This lid closes the motor bay of a crawler that works under 10 m of water. 300 a year.

Datum: centre of the hull's top face, x forward, z up.
- Hull: 332 x 84 mm; bay opening 319 x 49 mm, corner radius 8.5.
- Two lift rails lie flat on the lid, from y = 25 to 42 on each side. Their M4 screws pass through the lid into the hull at x = -158, -137, 120 and 158, y = ±32.5. Between those, the hull has M4 threads at x = ±20 and ±75, y = ±32.5.
- A power converter and a modem hang under the lid by M3 screws, which reach 4 mm into it at x = 84, 150 and -84, -150, y = 0. The converter sheds its heat into the lid.
- One M8 x 1 cable gland at x = -58, y = 17.5.
- The lowered lift comes down to z = 9.7 at x = 10, and to 9.9 from x = 76 forward.

Water at 10 m presses with 0.1 MPa. Across the 49 mm opening, a 4 mm plate sees 0.1 x 49² / 8 = 30 N mm per mm, or 11 MPa, so 4 mm of 6061 is ample. Aluminium also carries the converter's heat out. At 300 a year it is milled from plate, sealing face first.

Threads for the M3 screws would break through 4 mm. Two raised pads make the lid 9 mm thick there, so the holes stay blind. The pads keep between the rails and 0.9 mm under the lowered lift.

An O-ring groove, 2.7 wide and 1.5 deep, runs round the opening inside all the M4 screws. The eight screws between the rails' own are countersunk, because the rails lie over their heads. Neighbouring screws along a side are at most 62 mm apart.

CAD program (CadQuery, mm):

```python
"""Hull lid. The origin lies 34 mm below the centre of the hull's top face, which is at z = HULL_TOP."""

import cadquery as cq

HULL_X = 166
HULL_Y = 42
HULL_TOP = 34
BAY_X = 159.5
BAY_Y = 24.5
LID_TOP = 38
PITCH = {2: 0.4, 2.5: 0.45, 3: 0.5, 4: 0.7, 5: 0.8, 6: 1, 8: 1.25, 10: 1.5, 12: 1.75}
CLEAR = {2: 2.4, 2.5: 2.9, 3: 3.4, 4: 4.5, 5: 5.5, 6: 6.6, 8: 9}
BOTH = (1, -1)


def rounded_block(length, width, height, radius):
    """A block on the hull's top face, with its upright edges rounded."""
    return (
        cq.Workplane("XY", origin=(0, 0, HULL_TOP))
        .rect(length, width)
        .extrude(height)
        .edges("|Z")
        .fillet(radius)
    )


def band(loop, width, height):
    """The ring between two offsets of a loop (half length, half width, radius)."""
    u, v, r = loop
    g = width / 2
    outer = rounded_block(2 * (u + g), 2 * (v + g), height, r + g)
    inner = rounded_block(2 * (u - g), 2 * (v - g), height, r - g)
    return outer.cut(inner)


def tapped(points, m, depth):
    """Blind threads from the lid's underside, with the tap drill's hole running on."""
    underside = cq.Workplane("XY", origin=(0, 0, HULL_TOP)).pushPoints(points)
    drill = underside.circle(round(m - PITCH[m], 2) / 2).extrude(depth + 2 * PITCH[m])
    thread = underside.circle(m / 2).extrude(depth)
    return drill.union(thread)


LID_LOOP = (BAY_X + 2.8, BAY_Y + 2.8, 11.3)
RAIL_SCREWS = [(x, s * 32.5) for s in BOTH for x in (-158, -137, 120, 158)]  # open to a straight driver while the lift is raised
LID_SCREWS = [(x, s * 32.5) for s in BOTH for x in (-75, -20, 20, 75)]
HULL_MODULES = {"Hull converter": (117, 58), "Hull modem": (-117, 58)}  # centre x, length
LID_GLAND = (-58, 17.5)


def make_hull_lid():
    top = cq.Workplane("XY", origin=(0, 0, LID_TOP))
    converter_pad = (
        cq.Sketch()
        .polygon([(76, -14), (150, -14), (150, -20), (HULL_X, -20), (HULL_X, 20), (150, 20), (150, 14), (76, 14), (76, -14)])
        .vertices()
        .fillet(2.9)
    )
    modem_pad = cq.Sketch().rect(82, 18).vertices().fillet(3)
    ears = [(x + s * (length / 2 + 4), 0) for x, length in HULL_MODULES.values() for s in BOTH]

    lid = (
        cq.Workplane("XY", origin=(0, 0, HULL_TOP))
        .rect(2 * HULL_X, 2 * HULL_Y)
        .extrude(LID_TOP - HULL_TOP)
        .union(top.placeSketch(converter_pad).extrude(5))
        .union(top.center(-117, 0).placeSketch(modem_pad).extrude(5))
        .cut(band(LID_LOOP, 2.7, 1.5))
    )
    return (
        lid.copyWorkplane(top)
        .pushPoints(RAIL_SCREWS)
        .hole(CLEAR[4])
        .copyWorkplane(top)
        .pushPoints(LID_SCREWS)
        .cskHole(CLEAR[4], 2.24 * 4, 90)
        .copyWorkplane(top)
        .pushPoints([LID_GLAND])
        .hole(8)
        .cut(tapped(ears, 3, 5))
    )


result = make_hull_lid()
```
